- Needed: 30,000 a year, for the eye on the examiner's left in an optical trial frame.
- Two jobs: show the axis of a lens in 5° steps over at least half a turn, and keep a turning lens holder from coming out forward.
- Angles run from the temple side, upward; radii from the lens axis.
- It lies on the frame's flat rim, which reaches radius 24.7 and is missing between −88 and −130°.
- Four 1.2 mm screws, heads Ø1.9, at radius 22.5 and −77.5, −14, 47.5 and 127.5°.
- The holder is already in place at fitting. Its flange, radius 20.5, pushes forward on this part with 4 N, plus about 2.5 N from its gear.
- In front of the flange the holder has a neck of Ø36.4, 0.8 mm long, then a collar of Ø41 that hides whatever lies under it.
- Read at arm's length in room light.

Only 0.8 mm is free between flange and collar, so the plate is 0.5 mm aluminium, blanked from strip and painted white. Its inner radius of 19.2 overlaps the flange by 1.3 mm, except near its two ends, where the mouth cuts into it.

The arc runs from −88 to 146°. That is more than half a circle, so it holds the flange on both sides of the axis, but a plain arc would not pass the neck. A parallel mouth 36.6 mm wide lets it slide in sideways with 0.1 mm to spare on each side.

Ticks stand every 5° from −75 to 135°, with a long one every 15°. They start under the collar, so no gap shows, and about 1.3 or 2.1 mm remains visible. They are coined 0.15 mm deep and filled with black, which wear doesn't wipe off as it would print. The screw at −14° costs the outer end of one long tick. The holes are Ø1.4, 1.3 mm from the outer edge, enough for clean piercing.

Every second long tick bears a figure, since from bare ticks the examiner couldn't tell which axis each stands for. They are 60, 30, 180, 150, 120, 90 and 60 at −60, −30, 0, 30, 60, 90 and 120°, as a lens axis is counted anticlockwise from the examiner's right. The two below the middle stand with their feet outward, so that they aren't read upside down.

The figures are 1.4 mm high, between radii 22.8 and 24.2, which is all the room between the long ticks and the edge. At 600 mm that is 8 minutes of arc, and normal sight reads 5. They are coined and filled like the ticks, but with strokes 0.2 mm wide and 0.1 mm deep: at a tick's 0.35 mm, the gaps in an 8 would shrink from 0.4 to 0.1 mm in width.

The part in FreeCAD (millimetres):

```python
"""Left scale plate."""

from math import cos, radians, sin

import FreeCAD as App
import Part
from FreeCAD import Vector

NECK_R = 18.2
SCALE_T, SCALE_R, SCALE_IN, SCALE_ENDS, SCALE_CORNER = 0.5, 24.5, 19.2, (-88, 146), 0.8
TICKS, TICK_GROUP, TICK_W, TICK_DEPTH = range(-75, 136, 5), 15, 0.35, 0.15  # coined, and filled with black
TICK_START, TICK_SHORT, TICK_LONG = 19.8, 21.6, 22.4
FIGURES, FIGURE_R, FIGURE_W, FIGURE_H, FIGURE_PITCH = range(-60, 121, 30), 23.5, 0.8, 1.4, 1.2  # width and pitch are those of a digit
STROKE_W, STROKE_DEPTH = 0.2, 0.1  # thinner than a tick, so that an 8 stays open
STROKES = {"a": (0, 1), "b": (1, 0.5), "c": (1, -0.5), "d": (0, -1), "e": (-1, -0.5), "f": (-1, 0.5), "g": (0, 0)}  # clockwise from the top, then the middle
DIGITS = {"0": "abcdef", "1": "bc", "2": "abdeg", "3": "abcdg", "5": "acdfg", "6": "acdefg", "8": "abcdefg", "9": "abcdfg"}
SCREW_CIRCLE_R, SCREW_ANGLES = 22.5, (-77.5, -14, 47.5, 127.5)
FREE_D = 1.4
SCALE_MIDDLE = sum(SCALE_ENDS) / 2
SCALE_MOUTH = 2 * (NECK_R + 0.1)  # passes the neck of the holder

ORIGIN, Z = Vector(0, 0, 0), Vector(0, 0, 1)


def polar(r, angle):
    return Vector(r * cos(radians(angle)), r * sin(radians(angle)), 0)


def dial(side, angle):
    """An angle from the temple side, as an angle from +x."""
    return 90 - side * (90 - angle)


def scale_holes(side):
    return [polar(SCREW_CIRCLE_R, dial(side, a)) for a in SCREW_ANGLES]


def tick(end):
    width = TICK_W - 2 * TICK_DEPTH
    bottom = SCALE_T - TICK_DEPTH
    section = Part.makePolygon([
        Vector(TICK_START, -width / 2, bottom),
        Vector(TICK_START, width / 2, bottom),
        Vector(TICK_START, TICK_W / 2, SCALE_T),
        Vector(TICK_START, -TICK_W / 2, SCALE_T),
        Vector(TICK_START, -width / 2, bottom),
    ])
    groove = Part.Face(section).extrude(Vector(end - TICK_START, 0, 0))
    # half a cone rounds each end
    rounds = []
    for x, turn in ((TICK_START, 90), (end, -90)):
        centre = Vector(x, 0, bottom)
        cone = Part.makeCone(width / 2, TICK_W / 2, TICK_DEPTH, centre, Z, 180)
        rounds.append(cone.rotated(centre, Z, turn))
    return groove.multiFuse(rounds).removeSplitter()


def ticks(side):
    short, long = tick(TICK_SHORT), tick(TICK_LONG)
    return [
        (short if a % TICK_GROUP else long).rotated(ORIGIN, Z, dial(side, a))
        for a in TICKS
    ]


def figure(side, a):
    """The lens axis at a tick, counted anticlockwise from +x. Below the middle, its foot points outward."""
    angle, up = dial(side, a), (1 if a >= 0 else -1)
    text = str(angle % 180 or 180)
    strokes = []
    for k, digit in enumerate(text):
        middle = (k - (len(text) - 1) / 2) * FIGURE_PITCH
        for x, y in [STROKES[s] for s in DIGITS[digit]]:
            width, height = (STROKE_W, (FIGURE_H + STROKE_W) / 2) if x else (FIGURE_W, STROKE_W)
            corner = Vector(
                middle + x * (FIGURE_W - STROKE_W) / 2 - width / 2,
                up * FIGURE_R + y * (FIGURE_H - STROKE_W) / 2 - height / 2,
                SCALE_T - STROKE_DEPTH,
            )
            strokes.append(Part.makeBox(width, height, STROKE_DEPTH, corner))
    shape = strokes[0].multiFuse(strokes[1:]).removeSplitter()
    return shape.rotated(ORIGIN, Z, angle - up * 90)


side = -1

marks = ticks(side) + [figure(side, a) for a in FIGURES]
gap = Part.Face(Part.makePolygon(
    [ORIGIN] + [polar(3 * SCALE_R, dial(side, a)) for a in SCALE_ENDS] + [ORIGIN]
)).extrude(Vector(0, 0, SCALE_T))
mouth = Part.makeBox(SCALE_R, SCALE_MOUTH, SCALE_T, Vector(0, -SCALE_MOUTH / 2, 0))
mouth = mouth.rotated(ORIGIN, Z, dial(side, SCALE_MIDDLE) + 180)
holes = [Part.makeCylinder(FREE_D / 2, SCALE_T, p) for p in scale_holes(side)]

plate = Part.makeCylinder(SCALE_R, SCALE_T).cut(Part.makeCylinder(SCALE_IN, SCALE_T))
plate = plate.cut(gap).cut(mouth).removeSplitter()
upright = [e for e in plate.Edges if e.BoundBox.ZLength > SCALE_T / 2]
plate = plate.makeFillet(SCALE_CORNER, upright)
plate = plate.cut(holes).cut(marks).removeSplitter()

result = plate
Part.show(result)
```
